A vacuum interrupter's fixed stem is made of copper and is bolted to an aluminium support. Heat from brazing leaves the copper soft, so the bolt needs a stronger thread inside the stem.

- Stem: 42 mm across, widening to a head of 60 mm over its last 8 mm. The head's flat end passes 2000 A to the support and must bear on it with copper alone.
- The copper left round the part may carry 2.5 A/mm² at most.
- Bolt: M16 on the stem's axis, reaching 33 mm below the end face. A conical spring washer keeps it tight through heating and cooling.
- The part goes through the vacuum furnace with the stem and the open interrupter. It mustn't give off vapour there.
- Depth available in the stem: 40 mm.
- Annual need: 450, one in each of a breaker's three interrupters.

The outside diameter is a bargain between thread and conductor. At 26 mm the stem keeps 1385 - 531 = 854 mm² of copper, and 2000 A makes 2.3 A/mm². At 28 mm only 770 mm² would remain, and the current density would reach 2.6 A/mm², over the limit.

The insert is a plain sleeve, 36 mm long, tapped M16 right through. Set 1 mm below the stem's end, it leaves the contact face to the copper, and the bolt engages 32 mm of its thread. Brazed in along its whole outside, it hands the bolt's pull to π x 26 x 36 = 2940 mm² of copper. A thread cut straight into the stem would load only about 1600 mm².

Stainless 304L stays clean in the furnace, whereas brass would give off zinc and foul the interrupter. With no groove or shoulder, each piece is drilled, tapped and parted from bar.

The part in CadQuery (millimetres):

```python
"""Stem insert. Brazed into the fixed stem, it gives the terminal's bolt a thread of steel in the annealed copper."""

import cadquery as cq

STEM_INSERT = (26, 36)


def make_ring(bore, outside, length):
    """A plain sleeve along z. z = 0 is its outer end, 1 below the stem's end face; z runs into the stem."""
    return cq.Workplane("XY").circle(outside / 2).circle(bore / 2).extrude(length)


result = make_ring(16, *STEM_INSERT)
```
